Four ink tanks travel with the carriage of a wall printer. This part holds and covers them.

Datum: the front face of the carriage's plate, on its centreline, at the box's mid-height.

- Plate: 136 wide, 7.94 thick, with M3 threads in the middle of its side edges, 45 above and below.
- Tanks: 42 wide, 24 deep, 129 high, centred 45 to either side, 13.6 and 38.6 in front. Each has a 16 mm neck with a 22 mm cap above, and an outlet about 3 mm wide below.
- A belt passes through from top to bottom: two strands within 17.1 of the centreline, between 23.5 and 38.6 in front. It must not be touched.
- The user must see the ink level and change a tank with simple tools.
- Load: 0.5 kg of tanks and ink, about 30 N at peak acceleration.
- Water-based ink may spill. 150 a year.

Light sheet is enough for 30 N, and ink must not rust it: 1.52 mm 5052, laser-cut, folded to a tray that opens toward the plate, tumbled and powder-coated.

The tray is 139.5 wide outside, which leaves 0.25 mm a side over the plate for paint and for the bends' scatter. Screws through its sides hold it.

The tanks hang by their caps on the top flange. Slots 16.6 wide for the necks, and 8 wide for the outlets below, are open at the back, so the tanks slide in before the box is fitted. With a height of 133 they hang 1 mm clear of the floor.

A slot 44 wide in both flanges leaves the belt about 5 mm at each side and 3.5 mm in front.

Four upright windows, 90 x 8, show the levels. The two in the front wall show only the front tank of each pair; the rear one is hidden behind it, and the need to see the level would be only half met. So each side has a window too, at mid-height and centred 13.6 in front of the plate, where the rear tank stands.

The part in CadQuery (millimetres):

```python
"""Ink box. The origin is the middle of the front wall's outside, 54.06 in front of the plate's front face; y points up and z back toward the plate."""

import cadquery as cq

ALU_T = 1.52
PLATE_8 = 7.94
COVER_PLAY = 0.25  # a side, between a folded cover and what it slides over: room for paint and for the bends' scatter
CLEAR = {3: 3.4, 4: 4.5, 5: 5.5, 6: 6.6, 8: 9.0, 10: 11.0}  # ISO 273 medium
BAR = 40
GUIDE_15 = dict(w=15, h=15, waist=11, pitch=60, screw=4, head=7.5, sink=5.3, top=28, gap=4.3, block_w=34, block_l=61.4, grid=26, deep=5)
FAR_Y = 180
MAST_FACE = FAR_Y + BAR / 2
BELT_Y = 267
CARRIAGE_W = 136
CARRIAGE_BACK = MAST_FACE + GUIDE_15["top"]
CARRIAGE_COVER_W = CARRIAGE_W + 2 * (COVER_PLAY + ALU_T)
INK_BOX_H = 133
INK_BOX_DEPTH = 62
INK_BOX_SCREWS = 90
TANK_X = 45
TANK_Y = (249.5, 274.5)
TANK_NECK = 16
BOTH = (-1, 1)


def folded(plane, w, h, t, length):
    """A channel of sheet bent at an inside radius of one thickness, w wide and h high outside, centred along the plane's normal."""
    a = w / 2
    return (
        cq.Workplane(plane)
        .moveTo(-a, h)
        .lineTo(-a, 2 * t)
        .tangentArcPoint((2 * t - a, 0), relative=False)
        .lineTo(a - 2 * t, 0)
        .tangentArcPoint((a, 2 * t), relative=False)
        .lineTo(a, h)
        .lineTo(a - t, h)
        .lineTo(a - t, 2 * t)
        .tangentArcPoint((a - 2 * t, t), relative=False)
        .lineTo(2 * t - a, t)
        .tangentArcPoint((t - a, 2 * t), relative=False)
        .lineTo(t - a, h)
        .close()
        .extrude(length / 2, both=True)
    )


def pan(w, h, t, sides, ends):
    """A tray with its outside on z = 0 and flanges that rise by sides, and by ends at the top and bottom."""
    return folded("XZ", w, sides, t, h - 4 * t).union(folded("YZ", h, ends, t, w - 4 * t))


def make_ink_box():
    front, depth = CARRIAGE_BACK + INK_BOX_DEPTH, INK_BOX_DEPTH - PLATE_8 - 0.5
    box = pan(CARRIAGE_COVER_W, INK_BOX_H, ALU_T, INK_BOX_DEPTH, depth)

    belt = cq.Sketch().rect(44, 2 * (BELT_Y + 11 - CARRIAGE_BACK)).vertices().fillet(3)
    for side, width in ((1, TANK_NECK + 0.6), (-1, 8)):  # slots for the necks above and the outlets below, and for the belt
        wall = cq.Workplane("XZ", origin=(0, side * INK_BOX_H / 2, INK_BOX_DEPTH))
        box = box.cut(wall.placeSketch(belt).extrude(side * ALU_T))
        box = box.cut(
            wall.pushPoints([(s * TANK_X, 0) for s in BOTH])
            .slot2D(2 * (TANK_Y[1] - CARRIAGE_BACK) + width, width, 90)
            .extrude(side * ALU_T)
        )

    # level windows for the front tanks
    box = box.cut(
        cq.Workplane("XY")
        .pushPoints([(s * TANK_X, 0) for s in BOTH])
        .slot2D(90, 8, 90)
        .extrude(ALU_T)
    )
    # and one in each side for the rear tanks
    box = box.cut(
        cq.Workplane("YZ", origin=(0, 0, front - TANK_Y[0]))
        .slot2D(90, 8)
        .extrude(CARRIAGE_COVER_W, both=True)
    )
    return box.cut(
        cq.Workplane("YZ", origin=(0, 0, front - CARRIAGE_BACK - PLATE_8 / 2))
        .pushPoints([(s * INK_BOX_SCREWS / 2, 0) for s in BOTH])
        .circle(CLEAR[3] / 2)
        .extrude(CARRIAGE_COVER_W, both=True)
    )


result = make_ink_box()
```
